Three AA cells lie side by side in the underside of a children's toy, and EN 62115 wants them behind a cover that opens only with a tool and keeps its screw. Taking the bay's centre as datum and heights from the floor, the chassis has a recess of 49.8 × 60.8 mm from z 6 to 7.6, with a lobe 9.8 mm wide that ends round (31, −12). There a well 9.8 mm across goes on up to z 10.2, and one 7 mm across from there to z 10.7, where an M3 thread starts. On the opposite edge, at y ±14, pockets 7 mm wide open above the chassis floor, whose top is at z 8. The cells' undersides are at z 8.35 and they weigh 70 g together; the cover must hold them in a drop. The toy sells 100,000 a year.

One screw is quickest for a parent, so the far edge needs hooks. Two tabs, each 6 mm wide, reach 2 mm past that edge and lie 0.15 mm above the chassis floor; the door tilts in and swings shut. The panel is 1.6 mm thick with 0.2 mm of play all round, flush with the underside.

At the lobe a cup rises to z 10.2. It sinks the M3 screw's head below the surface, and its 1.6 mm floor lies between the head and a push-on washer, which keeps the screw with the door. Two low ribs end 0.2 mm under the cells, so the cells cannot drop far before the door bears them.

It is moulded in ABS, parted at the inner face, with a step up to z 8.15 under the tabs' overhang, so that they need no slide. The gate is on a tab's tip, where its mark touches nothing that must fit.

The model, in FreeCAD:

```python
"""Battery door."""

import math
import FreeCAD as App
import Part
from FreeCAD import Vector

THIN = 1.6
RIB = 1.2
DRAFT = 1
SKIRT_Z = 6
FLOOR_Z = 8
CELL_D = 14.3
CELL_Z = 15.5
BAY_W = 46
DOOR_W, DOOR_L, DOOR_SCREW, DOOR_TABS, DOOR_EAR_D, DOOR_EAR_Z = 49.4, 60.4, (31, -12), (-14, 14), 9.4, 10.2


def lean(height, draft=DRAFT):
    return abs(height) * math.tan(math.radians(draft))


def post(d, root, tip, at, draft=DRAFT):
    """Round post or bore, d across at the tip and wider toward the root."""
    base = Vector(at[0], at[1], root)
    if draft:
        return Part.makeCone(d / 2 + lean(tip - root, draft), d / 2, tip - root, base)
    return Part.makeCylinder(d / 2, tip - root, base)


def rib(w, l, at, root, tip, draft=DRAFT):
    """A rectangle at the root, drawn up to the tip and narrower there."""
    x, y, inset = w / 2, l / 2, lean(tip - root, draft)
    wedge = Part.makeWedge(-x, root, -y, -y + inset, -x + inset,
                           x, tip, y, y - inset, x - inset)
    wedge.rotate(Vector(0, 0, 0), Vector(1, 0, 0), 90)
    wedge.translate(Vector(at[0], at[1], 0))
    return wedge


def door_outline(z, play=0.0):
    x, y, r = DOOR_W / 2 + play, DOOR_L / 2 + play, 2 + play
    ear = DOOR_EAR_D / 2 + play
    sx, sy = DOOR_SCREW
    k = r * (1 - math.sqrt(0.5))

    def line(a, b):
        return Part.LineSegment(Vector(*a, z), Vector(*b, z)).toShape()

    def arc(a, b, c):
        return Part.Arc(Vector(*a, z), Vector(*b, z), Vector(*c, z)).toShape()

    return Part.Wire([
        line((x, sy + ear), (x, y - r)),
        arc((x, y - r), (x - k, y - k), (x - r, y)),
        line((x - r, y), (-x + r, y)),
        arc((-x + r, y), (-x + k, y - k), (-x, y - r)),
        line((-x, y - r), (-x, -y + r)),
        arc((-x, -y + r), (-x + k, -y + k), (-x + r, -y)),
        line((-x + r, -y), (x - r, -y)),
        arc((x - r, -y), (x - k, -y + k), (x, -y + r)),
        line((x, -y + r), (x, sy - ear)),
        line((x, sy - ear), (sx, sy - ear)),
        arc((sx, sy - ear), (sx + ear, sy), (sx, sy + ear)),
        line((sx, sy + ear), (x, sy + ear)),
    ])


door = Part.makeLoft([door_outline(SKIRT_Z, -lean(THIN, 2)), door_outline(SKIRT_Z + THIN)], True, True)
door = door.fuse(post(DOOR_EAR_D - 0.1, SKIRT_Z + THIN, DOOR_EAR_Z, DOOR_SCREW))
door = door.cut(post(6.2, SKIRT_Z, DOOR_EAR_Z - THIN, DOOR_SCREW))
door = door.cut(post(3.3, DOOR_EAR_Z - THIN, DOOR_EAR_Z, DOOR_SCREW, 0))

parts = []
for y in DOOR_TABS:
    parts.append(rib(BAY_W - 8, RIB, (0, y / 2), SKIRT_Z + THIN, CELL_Z - CELL_D / 2 - 0.2))
    tab = [(0, SKIRT_Z + THIN), (2.4, SKIRT_Z + THIN), (2.4, FLOOR_Z + 1.4), (-1.4, FLOOR_Z + 1.4), (-2, FLOOR_Z + 1.1),
           (-2, FLOOR_Z + 0.15), (0, FLOOR_Z + 0.15)]
    points = [Vector(-DOOR_W / 2 + px, y - 3, pz) for px, pz in tab]
    parts.append(Part.Face(Part.makePolygon(points + points[:1])).extrude(Vector(0, 6, 0)))

result = door.multiFuse(parts).removeSplitter()
Part.show(result)
```
